A pen plotter's carriage hangs on one plate above a 20 mm square beam. Datum: the beam's middle; x right, y to the rear. The plate's underside is 18 mm up.

- Four 24 mm wheels run below it: M5 bolts at (±29, 20.2), 7 mm adjusting bosses at (±40.5, -20.2).
- The drive motor stands on top at (0, 35): 42.3 square, pilot 22, M3 on a 31 square.
- A second motor, 42.3 wide, passes through the plate's level at x 0, from y -21.5 to 4.5. Its 3 mm bracket lies in front of it and reaches back under the plate, with M3 threads at (±27.5, -9.5).
- Underneath, a switch takes M1.6 at (-44.4, -9.25) and (-44.4, -2.75). A cable tie on top takes M3 at (-39, 1.5).

At the ends of travel the front wheels touch the side plates, 52 mm from the middle; the plate must not. A hand on the pen loads each front wheel with 50 N upward or downward and 50 N outward. 2,000 a year.

All the fixings sit at one level, so a flat plate does it: 5052-H32, 3 mm, laser-cut, then drilled, tapped and countersunk, tumbled and anodised.

The second motor decides the shape. It gets a window 44 mm wide, 0.85 mm clear on each side, open to the front so that the pen head can come in that way. The window ends at y 11, which leaves 12.8 mm of metal before the drive motor's pilot hole.

That makes two arms, which carry the front wheels. At its root an arm is about 19 mm wide. The wheel's 50 N at the beam's flank, 20 mm away, and 50 N outward, 18 mm below, give 1,900 N mm together and just under 70 MPa. The alloy yields near 190.

Rounded front corners keep the plate within 50.5 mm of the middle, so the wheels touch first. The two bracket screws are sunk flush.

CAD program (OpenSCAD, mm):

```openscad
// Carriage plate. x and y from the beam's middle; z from the plate's underside, 18 mm above it.

$fn = 96;
eps = 0.01;

CLEAR = 3.4;  // clearance holes
PLATE = 3;  // all cut plates
PROFILE = 20;
HALF = PROFILE / 2;
VEE = 9.2;
RAIL_X = 145;
WHEEL_D = 24;
TREAD = 5.6;
BEARING_W = 5;
SHIM = 1;
STACK = 2 * BEARING_W + SHIM;
DIP = (VEE - TREAD) / 2;  // how far a wheel sinks into the V
AXLE = HALF + WHEEL_D / 2 - DIP;  // from the profile's middle
SPACER_L = 12.5;
STAND = SPACER_L + STACK / 2;  // from a plate to its wheels' middle
ECC_BOSS = 7;
THROW = 0.5;
MOTOR_S = 42.3;
MOTOR_PITCH = 31;
PILOT = 22;
SIDE_X = RAIL_X + STAND;  // the side plates' inner faces
SWITCH_PITCH = 6.5;
SWITCH_PRESSED = 6.1;
STRIKER_OUT = 1.5;
FRONT_WHEELS = 40;
REAR_WHEELS = 29;
X_MOTOR = 35;
WINDOW_W = 44;
WINDOW_REAR = 11;
DECK_TIE = [-39, 1.5];
X_MAX = SIDE_X - FRONT_WHEELS - WHEEL_D / 2;  // the front wheels meet the side plates
X_SWITCH = [X_MAX - SIDE_X + STRIKER_OUT + SWITCH_PRESSED, -6];
EAR_X = 27.5;
EAR_Y = -9.5;
SUNK_D = 6.72;
LIFT_Y = -21.5;

function unit(v) = v / norm(v);

// The arc of radius r that rounds corner p between its neighbours a and b.
function corner_arc(a, p, b, r) =
    let (
        u = unit(a - p),
        v = unit(b - p),
        half = acos(u * v) / 2,
        centre = p + unit(u + v) * r / sin(half),
        start = p + u * r / tan(half) - centre,
        from = atan2(start[1], start[0]),
        sweep = sign(cross(p - a, b - p)) * (180 - 2 * half),
        n = ceil($fn * abs(sweep) / 360)
    )
    [for (i = [0 : n]) centre + r * [cos(from + sweep * i / n), sin(from + sweep * i / n)]];

// An outline from its corners [x, y, radius].
module rounded(corners) {
    n = len(corners);
    points = [for (c = corners) [c[0], c[1]]];
    polygon([
        for (i = [0 : n - 1])
            each corner_arc(points[(i + n - 1) % n], points[i], points[(i + 1) % n], corners[i][2])
    ]);
}

// One half of an outline, followed by its mirror image.
function both_sides(corners) = [
    each corners,
    for (i = [len(corners) - 1 : -1 : 0]) [-corners[i][0], corners[i][1], corners[i][2]]
];

// Cutters [x, y, diameter] through the plate.
module drill(holes) {
    for (h = holes)
        translate([h[0], h[1], -eps])
            cylinder(h = PLATE + 2 * eps, d = h[2]);
}

// A countersunk hole, 90 degrees, from the plate's top.
module sunk_hole() {
    translate([0, 0, -eps])
        cylinder(h = PLATE + 2 * eps, d = CLEAR);
    translate([0, 0, PLATE - SUNK_D / 2])
        cylinder(h = SUNK_D / 2 + eps, r1 = 0, r2 = SUNK_D / 2 + eps);
}

// The NEMA 17 face.
function motor_holes(x, y) = [
    [x, y, PILOT + 0.3],
    for (j = [-1, 1], i = [-1, 1]) [x + i * MOTOR_PITCH / 2, y + j * MOTOR_PITCH / 2, CLEAR]
];

function switch_holes(x, y) = [for (k = [-1, 1]) [x, y + k * SWITCH_PITCH / 2, 1.6]];

DECK_TAPPED = [each switch_holes(X_SWITCH[0], X_SWITCH[1]), [DECK_TIE[0], DECK_TIE[1], 3]];
DECK_SUNK = [for (side = [-1, 1]) [side * EAR_X, EAR_Y]];

front = -AXLE - 10.5;
rear = AXLE + 9.5;
back = X_MOTOR + MOTOR_S / 2;
motor = MOTOR_S / 2;
lobe = FRONT_WHEELS + 13;
window = WINDOW_W / 2;

left = [
    [-motor, back, 4],
    [-motor, rear, 2],
    [-REAR_WHEELS - 8, rear, 9],
    [-REAR_WHEELS - 12, 11, 4],
    [-lobe + 4, 7, 7],
    [-lobe + 2, front, 10]
];
right = [
    [lobe, front, 10],
    [REAR_WHEELS + 8, rear, 9],
    [motor, rear, 2],
    [motor, back, 4]
];
mouth = both_sides([
    [-FRONT_WHEELS + 5, front, 8],
    [-window - 4.5, LIFT_Y - PLATE, 5],
    [-window, LIFT_Y - PLATE, 1],
    [-window, WINDOW_REAR, 4]
]);

module plate() {
    difference() {
        linear_extrude(PLATE)
            rounded([each left, each mouth, each right]);
        for (side = [-1, 1])
            drill([
                [side * REAR_WHEELS, AXLE, 5.2],
                [side * (FRONT_WHEELS + THROW), -AXLE, ECC_BOSS + 0.2]
            ]);
        drill(motor_holes(0, X_MOTOR));
        drill(DECK_TAPPED);
        for (p = DECK_SUNK)
            translate(p)
                sunk_hole();
    }
}

plate();
```
